Covers along a gantry's floor track keep spatter and boots off the guide rails. This one closes the side of the first section, which is 1100 mm long, and carries the machine's rating plate.

Requirements, with x from the joint with the next section, y outward from the bed's side and z from the floor:
- It is held by M6 screws in the bed's side at x = 45, 550 and 1055, z = 290.
- The next cover has its outer face at y = 22 and its top at z = 505; the row should look like one.
- The rating plate, 160 × 100, is centred at x = 963, z = 434. Its 3 mm rivets are 146 × 86 apart.
- A tapped tab, 40 × 25 × 10, is welded inside at z = 485, at the free end, for the end cover.
- It must come off by hand for cleaning. Make 30 a year.

A long cover that people lean on needs stiffness more than strength, and folds give that without extra parts. I cut it from 2 mm DC01 and fold it three times.

The lower strip lies flat on the bed's side and takes the screws. A 45° step then brings the face out to y = 22, in line with the next cover. At z = 505 the sheet turns inward in a lip 80 deep, which stiffens the top edge.

It is 1099 long, half a millimetre short at each end, so neighbours don't bind. The screw holes are 7.5, which gives each M6 0.75 mm of play all round. Four 3.3 mm holes take the rating plate's rivets on the flat upper face, where the tab for the end cover also finds room. The cut edges are broken by 0.3 because hands lift the cover off.

The part in CadQuery (millimetres):

```python
"""Rating side cover. x and z are the brief's, but outward from the bed is -y here."""

import math
import cadquery as cq

SHEET_HOLE = 7.5  # M6 through folded covers
EDGE_BREAK = 0.3  # on the cut edges of sheet and plate that a hand meets
BED_HALF = 578
SHORT = 1100
COVER_HALF, COVER_TOP, COVER_LOW, COVER_STEP, COVER_LIP, COVER_T, COVER_SCREW_Z, COVER_END = 600, 505, 278, 346, 80, 2, 290, 45
RATING_AT = (137, 434)
RIVET_HOLE = 3.3


def make_rating_side_cover():
    t, out = COVER_T, COVER_HALF - BED_HALF
    bend_z = COVER_STEP - out + t
    miter = t / 2 * math.tan(math.pi / 8)
    inside = [(-t, bend_z - miter), (t - out, COVER_STEP + miter), (t - out, COVER_TOP - t)]
    outside = [(0, bend_z + miter), (-out, COVER_STEP - miter), (-out, COVER_TOP)]
    section = [
        (-t, COVER_LOW),
        inside[0],
        outside[1],
        outside[2],
        (COVER_LIP - out, COVER_TOP),
        (COVER_LIP - out, COVER_TOP - t),
        inside[2],
        inside[1],
        outside[0],
        (0, COVER_LOW),
    ]
    cover = cq.Workplane("YZ").workplane(offset=0.5).polyline(section).close().extrude(SHORT - 1)

    # the inside radius of each bend is t
    for radius, corners in ((t, inside), (2 * t, outside)):
        for y, z in corners:
            cover = cover.edges(cq.selectors.NearestToPointSelector((SHORT / 2, y, z))).fillet(radius)

    screws = [(x, COVER_SCREW_Z) for x in (COVER_END, SHORT / 2, SHORT - COVER_END)]
    cover = cover.cut(cq.Workplane("XZ").pushPoints(screws).circle(SHEET_HOLE / 2).extrude(t))

    rivets = (
        cq.Workplane("XZ", origin=(SHORT - RATING_AT[0], -out, RATING_AT[1]))
        .rarray(146, 86, 2, 2)
        .circle(RIVET_HOLE / 2)
        .extrude(-t)
    )
    cover = cover.cut(rivets)

    # Breaks the edges of the outline, on both faces of the sheet
    return (
        cover.faces("<X or >X or <Z or >Y")
        .edges()
        .filter(lambda edge: abs(edge.Length() - t) > 1e-6)
        .chamfer(EDGE_BREAK)
    )


result = make_rating_side_cover()
```
